Two tapered roller bearings sit back to back in the eye of a robot's link, on a 24.99 mm pin. A locknut clamps their inner rings along the pin with 30 kN. I want that nut drawn fully tight without crushing the bearings, so something between the inner rings must set the preload.

The gap there is 2 mm nominal. It varies a little with the bearings and the eye. The facing ends of the inner rings are 25 mm inside and 35 mm outside. A circlip with a 41 mm opening lies round the gap and must not be touched. The space is full of grease, and the pin never turns in the inner rings.

Each robot has two such eyes: 2,000 pieces a year.

The part is a short, very stiff distance ring whose length is its only critical size. I turn it from 42CrMo4 tube and then grind it to length, because turning alone would not hold faces parallel enough to set a bearing preload.

The outside is 32 mm. This stays within the 35 mm end faces of the inner rings and leaves 4.5 mm all round to the circlip. The bore is 25.05 mm, 0.06 mm over the pin, so the ring slides on but stays central.

The bearing area is π/4 × (32² - 25.05²) = 311 mm². The nut's 30 kN therefore presses it with 96 MPa, far below what this steel yields at, so the length stays as ground. Nominal length is 2 mm, but no fixed length would do, since the gap varies: too short a ring lets the nut crush the bearings, and too long a one leaves them loose. So each ring is first ground a little over length and tried in its own eye with the nut tight. Then it is ground shorter by the end play measured there plus 0.01 mm, which gives a light preload, and it stays with that eye. The ends carry no chamfer, since on so short a ring it would only cost contact area.

CAD program (CadQuery, mm):

```python
"""Eye sleeve."""

import cadquery as cq

PIVOT_BORE = 25
PIVOT_WIDTH = 15
PIN_LAND = 32
SEAL_W = 6
EYE_HALF = 23

SPACER_BORE = PIVOT_BORE + 0.05
EYE_SLEEVE = EYE_HALF - (SEAL_W + 1 + PIVOT_WIDTH)

result = (
    cq.Workplane("XY")
    .circle(PIN_LAND / 2)
    .circle(SPACER_BORE / 2)
    .extrude(EYE_SLEEVE, both=True)
)
```
